Thumb-operated closure for the hook that holds a descender on a 12 mm carabiner. Datum: its pivot rivet, 4 mm thick, in the middle plane of the hook plate; x toward the open side, y up.

- The hook plate is 3.5 mm thick. The hook's tip has a 1.6 mm radius at (7, -35.5). The opposite corner of the mouth is at (-6.1, -18.2).
- The closure rests against the inside of the tip, so that a carabiner pulling outward presses it shut. The thumb pushes it inward by 28 degrees.
- A compression spring, 5.5 mm across, lies along y = -12.7, from a seat in the plate at x = -10 to the closure at x = 6.6. It pushes with 5.4 N shut and 12 N open.
- The rivet's head is 8 mm across and 1.4 mm high and should be partly sunk.
- Thumb force up to 40 N, gloved. Mud, water.
- 20,000 a year.

The closure has to enclose the plate's edge, hide a spring and feel good under a thumb. One moulding in PA6 does all three, doesn't rust and slides on the metal without grease.

It is 9.2 mm thick, with a 3.8 mm slot that straddles the 3.5 mm plate and leaves cheeks of 2.7 mm. The closed spine of the slot rests against the hook's tip from inside and spans the mouth.

Round the spring the slot widens to a channel 10 mm long and 6 mm wide, since the spring tilts as the gate turns. The walls there are still about 1.6 mm at the spine. A shallow round pocket in the spine holds the spring's end.

The outer edge is slightly hollowed as a thumb pad, with 18 small grooves for a wet glove, and the long edges are rounded by 2.4 mm. The pivot hole is 4.2 mm. A recess 9 mm wide and 0.8 mm deep takes the rivet's head. The slot and channel have 0.6 degrees of draft to release the core.

CAD program (FreeCAD, mm):

```python
"""Gate."""

import FreeCAD as App
import Part
from FreeCAD import Vector
from math import asin, atan2, cos, dist, radians, sin, tan

DRAFT = 0.6
SWING_T = 3.5
GATE_OUTLINE = [(0, 0.2, 5.8), (26.4, -29.8, 45), (-16.2, -30.5, 2.5), (-11.3, -52.6, -20), (2.3, -33.5, 3.4),
                (-2.4, -28.6, 10), (67.7, -25, -60), (-0.7, -8, 10)]
GATE_T = 9.2
GATE_EDGE_R = 2.4
SPINE = [(10, -3), (6.3, -4.2), (4.5, -30.7), (1.5, -38)]  # the slot's floor
SLOT_T = SWING_T + 0.3
NICKS, NICK_FIRST, NICK_PITCH, NICK_DEPTH = 18, -8.7, 1.3, 0.5
RIVET_HOLE = 4.2
RECESS_D, RECESS_DEPTH = 9, 0.8  # round the rivet's head
SPRING_D = 5.5
SPRING_Y = -12.7
SPRING_TO = 6.6
CHANNEL_W, CHANNEL_T = 10, SPRING_D + 0.5  # room for the spring as the gate turns


def arcs(circles):
    """Each circle of an outline with the headings (radians) at which the outline meets and leaves it."""
    headings = [atan2(b[1] - a[1], b[0] - a[0]) + asin((a[2] - b[2]) / dist(a[:2], b[:2]))
                for a, b in zip(circles, circles[1:] + circles[:1])]
    for circle, meet, leave in zip(circles, headings[-1:] + headings, headings):
        yield circle, meet, meet + (leave - meet) % radians(360 if circle[2] > 0 else -360)


def outline(circles):
    """The closed wire of an outline."""
    bows = [[Vector(x + r * sin(a), y - r * cos(a), 0) for a in (meet, (meet + leave) / 2, leave)]
            for (x, y, r), meet, leave in arcs(circles)]
    edges = []
    last = bows[-1][2]
    for start, middle, end in bows:
        edges.append(Part.LineSegment(last, start).toShape())
        edges.append(Part.Arc(start, middle, end).toShape())
        last = end
    return Part.Wire(edges)


def prism(points, along):
    """The polygon through the points, extruded."""
    return Part.Face(Part.makePolygon(points + points[:1])).extrude(along)


def channel_section(growth):
    """The channel's rounded rectangle, grown on all sides."""
    x, y, r = CHANNEL_W / 2 - 1, CHANNEL_T / 2 - 1, 1 + growth
    return outline([(-x, -y, r), (x, -y, r), (x, y, r), (-x, y, r)])


def gate_core():
    """The slot in which the hook plate lies, and the channel and seat of the gate's spring."""
    floor, deep = SPINE[0][0], 50
    growth = deep * tan(radians(DRAFT))
    slot = prism([Vector(floor, 15, -SLOT_T / 2), Vector(floor, 15, SLOT_T / 2),
                  Vector(floor - deep, 15, SLOT_T / 2 + growth),
                  Vector(floor - deep, 15, -SLOT_T / 2 - growth)], Vector(0, -60, 0))
    far_end = channel_section(growth).translated(Vector(0, 0, deep))
    channel = Part.makeLoft([channel_section(0), far_end], True, True)
    channel.Placement = App.Placement(
        Vector(floor, SPRING_Y - (CHANNEL_W - CHANNEL_T) / 2, 0),
        App.Rotation(Vector(0, 1, 0), Vector(0, 0, -1), Vector(-1, 0, 0)))
    spine = prism([Vector(x, y, -GATE_T)
                   for x, y in SPINE + [(SPINE[-1][0], -deep), (deep, -deep), (deep, SPINE[0][1])]],
                  Vector(0, 0, 2 * GATE_T))
    seat = Part.makeCylinder(SPRING_D / 2 + 0.15, 2, Vector(SPRING_TO - 2, SPRING_Y, 0), Vector(1, 0, 0))
    return slot.fuse(channel).cut(spine).fuse(seat)


cored = True

plan_face = Part.Face(outline(GATE_OUTLINE))
gate = plan_face.translated(Vector(0, 0, -GATE_T / 2)).extrude(Vector(0, 0, GATE_T))
rims = [e for e in gate.Edges if abs(e.Vertexes[0].Z - e.Vertexes[-1].Z) < 1e-6]
gate = gate.makeFillet(GATE_EDGE_R, rims)

# Ribbed thumb pad
nicks = []
for k in range(NICKS):
    y = NICK_FIRST - k * NICK_PITCH
    across = Part.makeLine(Vector(0, y, 0), Vector(GATE_T * 2, y, 0))
    x = max(v.X for v in plan_face.common(across).Vertexes)
    nicks.append(prism([Vector(x + NICK_DEPTH, y, -GATE_T), Vector(x, y + NICK_DEPTH, -GATE_T),
                        Vector(x - NICK_DEPTH, y, -GATE_T), Vector(x, y - NICK_DEPTH, -GATE_T)],
                       Vector(0, 0, 2 * GATE_T)))
gate = gate.cut(nicks)

gate = gate.cut(Part.makeCylinder(RIVET_HOLE / 2, 2 * GATE_T, Vector(0, 0, -GATE_T)))
gate = gate.cut(Part.makeCylinder(RECESS_D / 2, RECESS_DEPTH, Vector(0, 0, GATE_T / 2 - RECESS_DEPTH)))
if cored:
    gate = gate.cut(gate_core())

result = gate.removeSplitter()
Part.show(result)
```
